The rotor of our 1.8° stepper has two toothed cores, 11.5 mm long, with a magnet between them. Design their sheet.

It turns in a stator of 22 mm bore, whose teeth have a pitch of 7.2°. The air gap is to be 0.075 mm, and a sheet punched alone won't hold that. The cores are pressed on a shaft of 8.05 mm diameter with a flat 3.325 mm from its axis, running the length of both. One core must stand half a tooth from the other.

We want a single tool for both cores. Each core must hold together before it is pressed on. Torque reaches 0.44 N·m over the two cores, at up to 300 rpm. A motor takes 44 of these sheets, which makes 880,000 a year; a closing sheet for each core comes from the same die.

The half tooth between the cores can come from the sheet itself. Its first groove lies a quarter of a tooth, 1.8°, from the flat in the bore. Turn a core over and that becomes 1.8° the other way, so the two stand 3.6° apart on one straight flat. One progressive die serves both.

The sheet is 0.5 mm electrical steel with 50 teeth. Round grooves of 0.86 mm leave teeth 0.51 mm wide, about the sheet's thickness, which is as narrow as it punches well. The finished diameter is 21.85 mm, for 0.075 mm of air. It is ground once the cores are on the shaft, so errors of bore and pressing drop out. The sheet is therefore punched at 22.05 mm, 0.1 mm more all round: punched at 21.85 mm it would leave nothing to grind, and truing it would open the gap beyond 0.075 mm.

The bore is 8 mm with its flat at 3.3 mm, tight on the shaft; the flat also takes the torque. Four pegs of 1.6 mm on a 7.5 mm radius, 0.25 mm high, lock the sheets. There they leave 2.7 mm of sheet to the bore and 2.1 mm to the grooves.

The part in CadQuery (millimetres):

```python
"""Rotor lamination, drawn as punched, with stock for grinding on its rim."""

from math import cos, radians, sin, sqrt
import cadquery as cq

SHEET = 0.5
BORE_D, AIR_GAP = 22, 0.075
GROOVE_D, GROOVE_SINK = 0.86, 0.05  # round groove between two teeth, which are as narrow as the sheet can be punched
INTERLOCK_D, INTERLOCK_H, INTERLOCK_GRIP = 1.6, 0.25, 0.02  # half-sheared pegs that hold the stacks
ROTOR_TEETH = 50
ROTOR_LOCK_R = 7.5
ROTOR_D = BORE_D - 2 * AIR_GAP  # as ground; the grooves are placed from it
GRIND_STOCK = 0.1  # all round, ground off once the cores are on the shaft
CORE_BORE = 8
CORE_FLAT = 3.3


def polar(radius, angle):
    return radius * cos(radians(angle)), radius * sin(radians(angle))


def rotor_grooves():
    """A quarter of a tooth off the flat, so that a core that is turned over stands half a tooth from the other."""
    return [polar(ROTOR_D / 2 - GROOVE_SINK, (k + 0.25) * 360 / ROTOR_TEETH) for k in range(ROTOR_TEETH)]


ROTOR_LOCKS = [polar(ROTOR_LOCK_R, 45 + 90 * k) for k in range(4)]

half_flat = sqrt((CORE_BORE / 2) ** 2 - CORE_FLAT**2)

bore = (
    cq.Workplane("XY")
    .moveTo(CORE_FLAT, -half_flat)
    .lineTo(CORE_FLAT, half_flat)
    .threePointArc((-CORE_BORE / 2, 0), (CORE_FLAT, -half_flat))
    .close()
    .extrude(SHEET)
)
grooves = cq.Workplane("XY").pushPoints(rotor_grooves()).circle(GROOVE_D / 2).extrude(SHEET)
sockets = cq.Workplane("XY").pushPoints(ROTOR_LOCKS).circle((INTERLOCK_D - INTERLOCK_GRIP) / 2).extrude(INTERLOCK_H)
pegs = (
    cq.Workplane("XY")
    .workplane(offset=SHEET)
    .pushPoints(ROTOR_LOCKS)
    .circle(INTERLOCK_D / 2)
    .extrude(INTERLOCK_H)
)

result = (
    cq.Workplane("XY")
    .circle(ROTOR_D / 2 + GRIND_STOCK)
    .extrude(SHEET)
    .cut(bore)
    .cut(grooves)
    .cut(sockets)
    .union(pegs)
)
```
